Front shell of an outdoor wall charger, IP54; 20,000 a year. Datum: box centre at the wall, x right, y up, z out, mm.
- Box: 4.2 screws with 9 mm sealing washers, on pillars ending at z 74: (±80, ±156.5), (±106.5, 0). Seal: 3.5 cord on z 63, 4.5 inside the bowed 245 × 357 outline, pressed to 2.7.
- Trim: 2.5 thick round the skirt, snaps at z 73, y 0 and ±110.
- Breaker frame 84.5 × 89.5 at (−48, 71.5). From there: lugs 4.7 wide (±40, 58.5); 2.9 screws (±21, −56.5/73.5), (±52, −18.5/35.5), seats z 93.
- Display panel at (47, 74). From there: card reader 38 × 28 (18, −24); pane 70 × 43 × 2 (0, 18.5); lenses 6.5 × 3 (−1/13/27, 43.5); bar 72 × 4.6 (0, 63.5); board screws (±38, −43/54), seats z 93.
- Socket axis through (0, −62.6, 93.8), facing 10° down: body radius 28.6, flat 21.6 above; 3.5 screws on diagonals, radius 41.7; 5 mm lamps at x ±44.
- Cable saddles: (99, −111, 74), (99, 24/122, 93), (55, −138, 71).
- Tug: 250 N down, 113 before the shell's face along the socket's axis.

The shell must seal, drain and carry a 28 N·m tug, and the card reader rules out metal. I mould it in PC-ABS V0 with 3 mm walls.

The face stands at z 104 and falls back by 10° below y −5, square to the socket's axis. The skirt ends in a tongue about 2.6 mm wide on the cord. The screw wells land on the pillars, so the cord is pressed 23% however hard the screws are driven.

Ribs round the socket run out to the skirt, up to 20 mm deep. One of them, 1.7 × 20³ / 12 = 1,130 mm⁴, is ten times as stiff as a 50 mm strip of plain wall.

The socket's screw holes are 4.4 mm and run along the mould's pull, not the tilted axis, so they need no slides. The trim's barbs slope both ways: the mould parts at their crest, and the trim can be levered off.

The model, in FreeCAD:

```python
"""Cover."""

import math
import FreeCAD as App
import Part
from FreeCAD import Vector

WIDTH = 245
HEIGHT = 357
CORNER, CORNER_R = (115, 165), 16  # where the outline's four arcs meet
SIDE_R, END_R = ((half ** 2 / bow + bow) / 2 for half, bow in ((CORNER[1], WIDTH / 2 - CORNER[0]), (CORNER[0], HEIGHT / 2 - CORNER[1])))
WALL = 3
SKIN = 2.5
DRAFT = 1
FINE_DRAFT = 0.6
PLAY = 0.3
SEAM, SHELF = 68, 63  # tub's rim, floor of its groove
CORD_SQUEEZED = 2.7
PILLARS = [(80, 156.5), (-80, 156.5), (106.5, 0), (-106.5, 0), (80, -156.5), (-80, -156.5)]  # x, y
PILLAR_TOP = 74
COVER_WASHER = (9, 1.5, 1.2)
ST29_PILOT, ST29_BOSS = 2.3, 6.2
ST35_CLEAR = 3.9
ST42_PILOT, ST42_CLEAR, ST42_BOSS = 3.4, 4.6, 8.5
PILOT_DEPTH = 9.5
FACE, FOLD_Y, RAMP, RAMP_END = 104, -5, 10, -130  # the panel falls back below the fold, so that the socket drains
BOSS_Z = 93  # ends of the bosses behind the cover
COVER_IN = 2.85
BARB_Z = 73
BARB_W = 12
BARB_YS = (-110, 0, 110)
RIB_X, RIB_YS, RIB_T, RIB_H, RIB_Z = 35.5, (-98, -12), 1.4, 20, SEAM + 2  # ribs that carry the socket to the skirt
WINDOW, WELL = Vector(-48, 71.5, 0), (78, 83, 4)
FLANGE_Y = 8.5
FRAME_SCREWS = [(s * x, FLANGE_Y + t * y) for x, y in ((21, 65), (52, 27)) for s in (-1, 1) for t in (-1, 1)]
FLAP_PIVOT = (58.5, 110)
LUG_X, LUG_W, LUG_R = 40, 4.4, 3
DISPLAY = Vector(47, 74, 0)
SCREEN, SCREEN_Y, PANE, PANE_T = (64, 37, 1), 18.5, (70, 43, 2), 2
LENS, LENS_XS, LENS_Y = (6.5, 3, 0.6), (-1, 13, 27), 43.5
BAR, BAR_Y = (72, 4.6), 63.5
PANEL_SCREWS = [(x, y) for x in (-38, 38) for y in (-43, 54)]
SOCKET_DOWN = 58.5
SPACER_R = 41.7
ARC_R = 44
LAMP_D = 5
LAMP_SEAT = -3
MOUTH_R = 26.05
MOUTH_FLAT = 19.05
SOCKET_SCREWS = [(SPACER_R * math.cos(math.radians(turn)), SPACER_R * math.sin(math.radians(turn))) for turn in (45, 135, 225, 315)]
SWING_X = 99
SWING_YS = (-111, 24, 122)
COVER_SADDLES = [*(Vector(SWING_X, y, z) for y, z in zip(SWING_YS, (74, BOSS_Z, BOSS_Z))), Vector(55, -138, 71)]
Z_AXIS = Vector(0, 0, 1)
SOCKET = App.Placement(Vector(0, FOLD_Y, FACE), App.Rotation(Vector(1, 0, 0), RAMP)) * App.Placement(Vector(0, -SOCKET_DOWN, 0), App.Rotation())
BARBS = [
    App.Placement(Vector(0, 0, 0), App.Rotation(Z_AXIS, side))
    * App.Placement(Vector(WIDTH / 2 - SIDE_R, 0, 0), App.Rotation(Z_AXIS, math.degrees(math.asin(y / SIDE_R))))
    * App.Placement(Vector(SIDE_R, 0, BARB_Z), App.Rotation())
    for side in (0, 180) for y in BARB_YS
]


def peg(at, d, z0, z1, draft=0):
    """A round boss or hole, d across at z0, that widens by its draft toward z1."""
    base = at + Vector(0, 0, z0)
    if draft:
        return Part.makeCone(d / 2, d / 2 + (z1 - z0) * math.tan(math.radians(draft)), z1 - z0, base)
    return Part.makeCylinder(d / 2, z1 - z0, base)


def rounded(size, at, high, grow=0):
    """A block on a rectangle (width, height, corner radius), grown all round."""
    w, h = size[0] + 2 * grow, size[1] + 2 * grow
    box = Part.makeBox(w, h, high, at - Vector(w / 2, h / 2, 0))
    return box.makeFillet(size[2] + grow, [e for e in box.Edges if e.BoundBox.ZLength > high / 2])


def arc(centre, r, start, end):
    """A level arc between two angles in radians."""
    points = [centre + Vector(r * math.cos(a), r * math.sin(a), 0) for a in (start, (start + end) / 2, end)]
    return Part.Arc(*points).toShape()


def flatted(r, flat, at, high):
    """A cylinder with a flat on top."""
    turn = math.asin(flat / r)
    bow = arc(at, r, math.pi - turn, 2 * math.pi + turn)
    half = r * math.cos(turn)
    chord = Part.LineSegment(at + Vector(half, flat, 0), at + Vector(-half, flat, 0)).toShape()
    return Part.Face(Part.Wire([bow, chord])).extrude(Vector(0, 0, high))


def outline(inset, z):
    """The box's outline: four arcs with round corners."""
    side_x, end_y = SIDE_R - WIDTH / 2, END_R - HEIGHT / 2
    side_reach, end_reach = SIDE_R - CORNER_R, END_R - CORNER_R  # from the arcs' centres to those of the corners
    apart = math.hypot(side_x, end_y)
    side = math.acos((apart ** 2 + side_reach ** 2 - end_reach ** 2) / (2 * apart * side_reach)) - math.atan2(end_y, side_x)
    x, y = side_reach * math.cos(side) - side_x, side_reach * math.sin(side)
    end = math.asin(x / end_reach)
    quarter = math.pi / 2
    edges = []
    for s, turn in ((1, 0), (-1, math.pi)):
        edges += [
            arc(Vector(-s * side_x, 0, z), SIDE_R - inset, turn - side, turn + side),
            arc(Vector(s * x, s * y, z), CORNER_R - inset, turn + side, turn + quarter - end),
            arc(Vector(0, -s * end_y, z), END_R - inset, turn + quarter - end, turn + quarter + end),
            arc(Vector(-s * x, s * y, z), CORNER_R - inset, turn + quarter + end, turn + math.pi - side),
        ]
    return Part.Wire(edges)


def hull(inset, z0, z1, draft=DRAFT):
    """The outline at z0, drawn out to z1; it narrows on the way."""
    return Part.makeLoft([outline(inset, z0), outline(inset + abs(z1 - z0) * math.tan(math.radians(draft)), z1)], True, True)


def behind_face(depth):
    """All that lies so far or further behind the cover's folded face."""
    low = FACE - (FOLD_Y - RAMP_END) * math.tan(math.radians(RAMP))
    r = 100
    y = FOLD_Y + r * math.tan(math.radians(RAMP / 2))
    fold = [
        Vector(-WIDTH, y - r * math.sin(math.radians(a)), FACE - r + r * math.cos(math.radians(a)) - depth)
        for a in (0, RAMP / 2, RAMP)
    ]
    corners = [(RAMP_END, low), (-HEIGHT, low), (-HEIGHT, 0), (HEIGHT, 0), (HEIGHT, FACE)]
    rest = Part.makePolygon([fold[2], *(Vector(-WIDTH, y, z - depth) for y, z in corners), fold[0]])
    profile = Part.Wire([Part.Arc(*fold).toShape()] + rest.Edges)
    return Part.Face(profile).extrude(Vector(2 * WIDTH, 0, 0))


def cover_room(wall):
    return hull(COVER_IN + wall - 0.2, SHELF, FACE).common(behind_face(wall))


def rib(start, along):
    """An upright rib that widens by its draft toward the face."""
    up = Vector(0, 0, FACE - RIB_Z)
    side = Vector(-along.y, along.x, 0).normalize()
    low = side * (RIB_T / 2)
    high = side * (RIB_T / 2 + up.z * math.tan(math.radians(FINE_DRAFT)))
    profile = Part.makePolygon([start - low, start + low, start + up + high, start + up - high, start - low])
    return Part.Face(profile).extrude(along)


def on_ramp(x, y):
    """The middle of the cover's wall, under a point of the socket."""
    return SOCKET.multVec(Vector(x, y, -WALL / 2))


back = FACE - WALL
cover = hull(COVER_IN, BARB_Z, FACE + 1)
cover = cover.fuse(hull(COVER_IN, BARB_Z, SHELF + CORD_SQUEEZED, 2))  # tongue on the gasket
cover = cover.cut(cover_room(WALL))

# screw wells under the trim
wells = [Vector(x, y, 0) for x, y in PILLARS]
cover = cover.fuse([peg(p, 12.6, PILLAR_TOP, FACE + 1, FINE_DRAFT) for p in wells])
cover = cover.cut([peg(p, COVER_WASHER[0] + 0.6, PILLAR_TOP + WALL, FACE + 1, FINE_DRAFT) for p in wells])
cover = cover.cut([peg(p, ST42_CLEAR, PILLAR_TOP, FACE) for p in wells])

# ribs round the socket
across = [rib(Vector(-WIDTH / 2, y, RIB_Z), Vector(WIDTH, 0, 0)) for y in RIB_YS]
upright = [rib(Vector(x, RIB_YS[1], RIB_Z), Vector(0, -HEIGHT / 2, 0)) for x in (-RIB_X, RIB_X)]
ribs = across[0].fuse(across[1:] + upright)
ribs = ribs.common(cover_room(WALL - 1)).cut(behind_face(WALL + RIB_H))
cover = cover.fuse(ribs)

cover = cover.fuse([peg(p, ST42_BOSS, 0, PILOT_DEPTH, DRAFT) for p in COVER_SADDLES])
cover = cover.cut([peg(p, ST42_PILOT, 0, PILOT_DEPTH - 1) for p in COVER_SADDLES])
cover = cover.common(behind_face(0))

# barbs for the trim, sloped both ways so that it levers off
barb_half = BARB_W / 2 - 0.5
barb_points = [(-4, -2.2), (-1.8, 0), (-1.8, 0.5), (-3, 2.9), (-4, 2.9), (-4, -2.2)]
barb = Part.Face(Part.makePolygon([Vector(x, -barb_half, z) for x, z in barb_points])).extrude(Vector(0, 2 * barb_half, 0))
cover = cover.fuse([barb.transformed(b.toMatrix()) for b in BARBS])

cover = cover.cut(rounded(WELL, WINDOW + Vector(0, 0, back), WALL, WALL + 0.5))
cover = cover.cut([
    Part.makeBox(LUG_W + 1, 2 * LUG_R + 1, WALL, WINDOW + Vector(x - (LUG_W + 1) / 2, FLAP_PIVOT[0] - LUG_R - 0.5, back))
    for x in (-LUG_X, LUG_X)
])

bar_r = BAR[1] / 2 + 0.1
bar_x = BAR[0] / 2 + 0.1 - bar_r
bar_at = DISPLAY + Vector(0, BAR_Y, back)
bar = Part.Wire([
    arc(bar_at + Vector(bar_x, 0, 0), bar_r, -math.pi / 2, math.pi / 2),
    Part.LineSegment(bar_at + Vector(bar_x, bar_r, 0), bar_at + Vector(-bar_x, bar_r, 0)).toShape(),
    arc(bar_at + Vector(-bar_x, 0, 0), bar_r, math.pi / 2, 3 * math.pi / 2),
    Part.LineSegment(bar_at + Vector(-bar_x, -bar_r, 0), bar_at + Vector(bar_x, -bar_r, 0)).toShape(),
])
cover = cover.cut([
    rounded(SCREEN, DISPLAY + Vector(0, SCREEN_Y, back), WALL, 0.5),
    *(rounded(LENS, DISPLAY + Vector(x, LENS_Y, back), WALL, 0.1) for x in LENS_XS),
    Part.Face(bar).extrude(Vector(0, 0, WALL)),
])
cover = cover.cut(rounded(PANE, DISPLAY + Vector(0, SCREEN_Y, FACE - PANE_T), PANE_T, 0.2))

screws = [WINDOW + Vector(x, y, 0) for x, y in FRAME_SCREWS] + [DISPLAY + Vector(x, y, 0) for x, y in PANEL_SCREWS]
cover = cover.fuse([peg(p, ST29_BOSS, BOSS_Z, back, DRAFT) for p in screws])
cover = cover.cut([peg(p, ST29_PILOT, BOSS_Z, back + 0.6) for p in screws])

# holes in the ramp lie along the mould's pull
cover = cover.cut([peg(on_ramp(x, y), ST35_CLEAR + 0.5, -WALL, WALL) for x, y in SOCKET_SCREWS])

# seats in which the lamps are bonded
lamps = [on_ramp(x, 0) for x in (-ARC_R, ARC_R)]
cover = cover.fuse([peg(p, LAMP_D + 3.5, LAMP_SEAT, 0, DRAFT) for p in lamps])
cover = cover.cut([peg(p, LAMP_D + 0.1, LAMP_SEAT, WALL) for p in lamps])

grow = SKIN + PLAY
cover = cover.cut(flatted(MOUTH_R + grow, MOUTH_FLAT + grow, on_ramp(0, 0) - Vector(0, 0, 3 * WALL), 6 * WALL))

result = cover.removeSplitter()
Part.show(result)
```
